- Supports one side of a robot's swinging lower arm from a fixed gear case, round a shaft that turns by itself.
- Datum: the case's machined face, 155 mm across; distances run toward the arm.
- Case: 100 mm bore with an oil seal 2.5 mm below the face; six M6 threads on a 132 mm circle.
- Arm: a ball bearing 100 × 125 × 13 mm, from 8 to 21 mm. The arm's side face sweeps past at 8 mm.
- The bearing must settle along its axis by itself.
- Through the middle pass a 79.9 mm shaft and a 79 mm boss.
- Load: 5 kN radial.
- Greasy dust; 1,000 a year.

Space rules this part, since the arm sweeps 8 mm from the case. The flange is 6 mm thick, which leaves 2 mm of running gap, and the six M6 screws are countersunk flush.

A sleeve of 99.96 mm, held between 99.95 and 99.97 mm, carries the bearing. Its play is filled with retaining compound, so that the bearing finds its place before the compound sets. The bore of a 100 mm bearing may be up to 0.02 mm under size, so on a sleeve of 99.98 mm the play could vanish; this one leaves 0.01 to 0.05 mm. A pilot 2.4 mm long centres the carrier in the case's bore and stops 0.1 mm short of the seal.

The bore is 84 mm, about 2 mm clear of the shaft all round, and leaves an 8 mm wall. Stress is no issue: 5 kN on an 8.5 mm lever bends the sleeve to about 0.9 MPa. What counts is that seat and pilot are round and true.

So it is turned, from C45 hollow bar to save boring out a solid core, then drilled and countersunk.

The model, in FreeCAD:

```python
"""Bearing carrier. Carries one side of the lower arm round a shaft that turns by itself. It is piloted in the case's bore, and the bearing finds its own place along it. The case's face is at z = 66, and z falls toward the arm"""

import math
import FreeCAD as App
import Part
from FreeCAD import Vector

LEAD_IN = 0.5
PLAY = 0.04
FILM = 0.04  # play for retaining compound under the bearing, whose bore may be 0.02 under size: turn the sleeve to 99.95 to 99.97
CLEAR = {3: 3.4, 4: 4.5, 5: 5.5, 6: 6.6, 8: 9, 10: 11, 12: 13.5, 16: 18}


def polar(radius, angle):
    return radius * math.cos(math.radians(angle)), radius * math.sin(math.radians(angle))


def ring_of(radius, count, first=0):
    return [polar(radius, first + 360 * k / count) for k in range(count)]


SEAL_FACE = 66
SEAL_DEPTH = 2.5
HUB_FACE = 58


def holes(body, points, d, start, end):
    return body.cut([Part.makeCylinder(d / 2, end - start, Vector(x, y, start)) for x, y in points])


def countersinks(body, points, d, mouth, start):
    return body.cut([Part.makeCone(mouth / 2, d / 2, (mouth - d) / 2, Vector(x, y, start)) for x, y in points])


def revolved(points):
    corners = [Vector(r, 0, z) for r, z in points]
    face = Part.Face(Part.makePolygon(corners + corners[:1]))
    return face.revolve(Vector(0, 0, 0), Vector(0, 0, 1), 360)


CARRIER_PILOT = SEAL_FACE + SEAL_DEPTH - 0.1
CARRIER_END = HUB_FACE - 13
SLEEVE_R = (100 - FILM) / 2
FLANGE_R = 148 / 2
PILOT_R = (100 - PLAY) / 2
BORE_R = 84 / 2

# The (r, z) corners of the turned piece, with a lead-in on each square outside corner.
CARRIER = [
    (SLEEVE_R - LEAD_IN, CARRIER_END),
    (SLEEVE_R, CARRIER_END + LEAD_IN),
    (SLEEVE_R, 60),
    (FLANGE_R - LEAD_IN, 60),
    (FLANGE_R, 60 + LEAD_IN),
    (FLANGE_R, SEAL_FACE - LEAD_IN),
    (FLANGE_R - LEAD_IN, SEAL_FACE),
    (PILOT_R, SEAL_FACE),
    (PILOT_R, CARRIER_PILOT - LEAD_IN),
    (PILOT_R - LEAD_IN, CARRIER_PILOT),
    (BORE_R + LEAD_IN, CARRIER_PILOT),
    (BORE_R, CARRIER_PILOT - LEAD_IN),
    (BORE_R, CARRIER_END + LEAD_IN),
    (BORE_R + LEAD_IN, CARRIER_END),
]
CARRIER_SCREWS = ring_of(66, 6)

carrier = revolved(CARRIER)
carrier = holes(carrier, CARRIER_SCREWS, CLEAR[6], 60, SEAL_FACE)
carrier = countersinks(carrier, CARRIER_SCREWS, CLEAR[6], 13.5, 60)

result = carrier
Part.show(result)
```
